Two taper roller bearings share one pin of Ø40, and their preload depends on the distance between the inner rings. Design the ring that sets this distance, nominally 9 mm, and that can be matched to each pivot at assembly.

Seen from the middle of the gap: the inner rings' faces are at ±4.5 mm and may be touched only up to Ø46. Outside that diameter the cages need 4 mm of free room from each face. A circlip of 2.5 mm with a bore of Ø62 sits in the middle. On each side of it a backing ring with a bore of Ø61 reaches to the bearing's outer ring, and the shim goes in through one of them. The pin's thread clamps rings and shim together. The pin is pushed in last, through a shim that nobody can hold by hand. Greased and sealed. Five pivots per robot need one, 1,500 a year.

Clamping force runs straight from one inner ring to the other, so the body is a plain steel sleeve: bore 40.2 to slide on the pin, outside Ø46 to stay within the permitted faces.

Such a sleeve would drop out of line before the pin arrives. A thin collar in its middle, Ø60.6 and 1 mm wide, rests inside the circlip and keeps the bore roughly centred. It passes the backing ring with 0.4 mm to spare on the diameter. With 4 mm on each side of the collar, the cages have their room.

It is turned from C45 tube with 0.4 mm left on each face, 9.8 mm long. A bearing of this size may be 0.2 mm over in its total width and its inner ring 0.12 mm under, so two of them can open the gap to 9 + 2 x 0.32 = 9.64 mm, and a ring that is too short would overload them. The faces are then ground to the length that the pivot needs, which is quicker than stocking a range of shims. Small chamfers in the bore help the pin in.

The part in build123d (millimetres):

```python
"""Shim ring. z runs from one face; the middle of the gap is at half the length."""

from math import acos, sin, tan
from build123d import *

PIN_D = 40


def outline(*corners):
    """A polygon; a corner (x, y, r) is rounded with radius r."""
    points, spans = [Vector(*c[:2]) for c in corners], []
    for k, corner in enumerate(corners):
        p = points[k]
        if len(corner) < 3:
            spans.append([p])
            continue
        a, b = (points[k - 1] - p).normalized(), (points[(k + 1) % len(points)] - p).normalized()
        half, r = acos(a.dot(b)) / 2, corner[2]
        spans.append([p + a * (r / tan(half)), p + (a + b).normalized() * (r / sin(half) - r), p + b * (r / tan(half))])
    return joined(spans)


def joined(spans):
    """The face inside corner points and three-point arcs, joined by straight lines."""
    edges = []
    for span, following in zip(spans, spans[1:] + spans[:1]):
        if len(span) == 3:
            edges.append(Edge.make_three_point_arc(*span))
        if (following[0] - span[-1]).length > 1e-6:
            edges.append(Edge.make_line(span[-1], following[0]))
    return Face(Wire(edges))


CONE_SHOULDER, CUP_SHOULDER, CAGE_ROOM, SHIM_COLLAR = 46, 61, 4, 1  # abutments da, Da and Ca of the 32008 X; the collar between two cages
CUP_GAP = 2 * CAGE_ROOM + SHIM_COLLAR


def lathed(outside, inside=None):
    """Revolves the section between two contours (r, z), both listed from the bottom up; solid without an inner one."""
    inside = inside or [(0, outside[0][1]), (0, outside[-1][1])]
    revolve(Plane.XZ * outline(*outside, *inside[::-1]), Axis.Z)


def chamfered(d, z0, z1, c=1):
    """The contour of a plain diameter with both ends chamfered; a negative c suits a bore."""
    return [(d / 2 - c, z0), (d / 2, z0 + abs(c)), (d / 2, z1 - abs(c)), (d / 2 - c, z1)]


def spacer_contours(length, stock=0):
    """What stands between the inner rings of a pivot, ground to suit their preload. Its collar stays clear of the cages, and centres it until the pin is in."""
    low, high, face, rim = -stock, length + stock, CONE_SHOULDER / 2, CUP_SHOULDER / 2 - 0.2
    outside = [(face, low), (face, CAGE_ROOM), (rim, CAGE_ROOM), (rim, length - CAGE_ROOM), (face, length - CAGE_ROOM), (face, high)]
    return outside, chamfered(PIN_D + 0.2, low, high, -0.4 - stock)


length = CUP_GAP

with BuildPart() as spacer:
    lathed(*spacer_contours(length))

result = spacer.part
```
